After a tile has been scored, this part presses on both sides of the score and snaps the tile over a ridge. It hangs from the hand lever of a manual tile cutter and swings back out of the way during scoring.

Datum: the hinge axis, which lies across the score.

- Hinge pin: 5.94 mm in diameter, in a fork centred on the score, with a gap of 5.6 mm at the pin.
- When the foot presses, the hinge must stand 23.2 mm above the tile, so that the scoring wheel clears the glaze. The wheel's rear edge is then at least 16 mm ahead of the hinge.
- Load: up to 1,060 N down through the hinge, shared by both sides of the score.
- At rest with no tile, the foot lies on rubber pads and sinks 1 mm into them. The ridge between the pads stands 1.5 mm above them and must not be touched.
- It must drop into place by its own weight and settle on tile that is not quite level.
- 20,000 a year.

Bending a tile takes distance from the ridge as well as force, so two wings spread the load to flats 40 to 48 mm from the score. The underside arches up 3 mm between them. With the foot sunk 1 mm in the pads, that still leaves nearly 0.5 mm over the ridge.

The tongue is 5 mm thick, where the fork's gap is 5.6 mm. The 0.6 mm of play lets the foot rock and find the tile on both sides. Its hole is drilled to 6.1 mm so that it swings freely.

Die-cast aluminium A380 is strong enough. Each wing carries 530 N, and 22 mm inboard of the load the section is about 20 × 7 mm, which gives some 70 MPa against a yield of 160. A tapering rib on top adds to that.

The thick middle is cored from both sides, leaving a 5 mm web. The casting parts on its middle plane, across the 20 mm width, so both cores draw with the die halves.

CAD program (CadQuery, mm):

```python
"""Breaker foot. Two wings under a tongue; the origin is the hinge."""

import cadquery as cq

SIDES = (-1, 1)
BED_Z = 25
PAD_T = 3
RAIL_Z = 104
PIVOT_X = 260
PIVOT_DROP = 17.5
HANDLE_TILT = 9.5
BREAKER_AT, BREAKER_SPAN, BREAKER_W, TONGUE_T = (-43, -44), 96, 20, 5
BREAKER_HOLE, BREAKER_ARCH, PAD_SINK = 6.1, 3, 1  # the arch clears the ridge; the handle's weight sinks the foot into the pads
PIVOT = cq.Location((PIVOT_X, 0, RAIL_Z - PIVOT_DROP), (0, HANDLE_TILT, 0))
BREAKER = (PIVOT * cq.Location((BREAKER_AT[0], 0, BREAKER_AT[1]))).toTuple()[0]
BREAKER_DROP = BREAKER[2] - BED_Z - PAD_T + PAD_SINK


def outline(*corners):
    """A sketch from its corners (x, y), or (x, y, radius) where they are rounded."""
    sketch = cq.Sketch().polygon([c[:2] for c in (*corners, corners[0])])
    for x, y, radius in (c for c in corners if len(c) == 3):
        nearest = cq.selectors.NearestToPointSelector((x, y, 0))
        sketch = sketch.reset().vertices(nearest).fillet(radius)
    return sketch.reset()


def both_sides(*corners):
    """The corners, followed by their mirror images about x = 0."""
    return [*corners, *[(-c[0], *c[1:]) for c in corners[::-1] if c[0]]]


machined = True

tip, sole = BREAKER_SPAN / 2, -BREAKER_DROP
section = both_sides((0, sole + BREAKER_ARCH, 20), (tip - 8, sole), (tip, sole, 1), (tip, sole + 4.5, 1), (TONGUE_T / 2, sole + 12, 1), (TONGUE_T / 2, 6))
breaker = (
    cq.Workplane("YZ")
    .placeSketch(outline(*section))
    .extrude(BREAKER_W / 2, taper=1)
    .mirror("YZ", union=True)
)
profile = outline(*both_sides((11, sole), (11, -5), (3.5, 5.5, 5)))
breaker = breaker.intersect(cq.Workplane("XZ").placeSketch(profile).extrude(tip, both=True))

for s in SIDES:  # a tapering rib on each wing
    rib = cq.Solid.makeCone(4.5, 0.6, 32, cq.Vector(0, 0, sole + 11), cq.Vector(0, s * 32, -5.3))
    breaker = breaker.union(cq.Workplane(obj=rib))

# cored from both sides between the wings' top and underside
# one wing's slot runs on past the middle, is trimmed there and mirrored
slot = outline((-22, sole + 8.4), (22, sole + 4, 0.8), (22, sole + 6.1, 0.8), (-22, sole + 13.1))
wing = cq.Workplane("XY", origin=(0, 0, sole)).box(BREAKER_W, tip, BREAKER_DROP, centered=(True, False, False))
core = (
    cq.Workplane("YZ", origin=(-BREAKER_W / 2, 0, 0))
    .placeSketch(slot)
    .extrude(7.5, taper=2)
    .faces(">X")
    .edges()
    .fillet(0.4)
    .intersect(wing)
    .mirror("XZ", union=True)
)
breaker = breaker.cut(core).cut(core.mirror("YZ"))

if machined:
    breaker = breaker.cut(cq.Workplane("XZ").circle(BREAKER_HOLE / 2).extrude(TONGUE_T, both=True))

result = breaker
```
